Two M5 bolts pass straight through each carbon landing leg of a drone and fasten the tank to it. The leg is a tube, 25 mm outside and 22 mm inside, and the bolts would crush it. They also weaken it where it is bent. Please design what goes inside.

The bolts cross the leg's axis at right angles, in the plane in which the leg bends. They stand 16 mm above and below a datum on that axis. Curved pads outside the leg, 56 mm long, spread the bolts' force.

When the aircraft lands on two feet, the leg is bent there by about 56 N m. The tube is open above and below for more than 100 mm. Damp and spray can get in, and bare aluminium corrodes against carbon. It goes in once, for life. Quantity: 400 a year.

A thick sleeve that fills the tube does both jobs: it props the wall under the bolts and adds section where the holes take it away. It is 21.9 mm outside, which leaves 0.05 mm all round for adhesive, and has a 16 mm bore, so its wall is just under 3 mm. Less its holes, it has about as much bending section as the drilled carbon tube itself.

At 80 mm long it reaches 24 mm past each bolt and 12 mm past the pads at each end, so the leg does not step from stiff to soft at the pads' edge. Two 5.5 mm holes, 32 mm apart, take the bolts. The ends are chamfered by 0.5 mm to slide in without scraping off the glue.

6061 turns well from thick tube, and the holes are drilled in a jig. Anodising insulates it from the carbon.

The model, in FreeCAD:

```python
"""Leg liner."""

import FreeCAD as App
import Part
from FreeCAD import Vector

CLEAR = {3: 3.4, 4: 4.5, 5: 5.5}
LEAD_IN = 0.5
LEG_D = 25
LEG_WALL = 1.5
LINER_L, LINER_BORE, LINER_GLUE = 80, 16, 0.1  # bonded in each leg, it bears the tank bolts' squeeze
SADDLE_BOLTS = 32
ALONG_X = Vector(1, 0, 0)
LINER_D = LEG_D - 2 * LEG_WALL - LINER_GLUE
LINER_BOLTS = [Vector(-LINER_D, 0, s * SADDLE_BOLTS / 2) for s in (-1, 1)]


def make_leg_liner():
    liner = Part.makeCylinder(LINER_D / 2, LINER_L, Vector(0, 0, -LINER_L / 2))
    rims = [e for e in liner.Edges if isinstance(e.Curve, Part.Circle)]
    liner = liner.makeChamfer(LEAD_IN, rims)
    liner = liner.cut(Part.makeCylinder(LINER_BORE / 2, LINER_L + 2, Vector(0, 0, -LINER_L / 2 - 1)))
    for start in LINER_BOLTS:
        liner = liner.cut(Part.makeCylinder(CLEAR[5] / 2, 2 * LINER_D, start, ALONG_X))
    return liner


result = make_leg_liner()
Part.show(result)
```
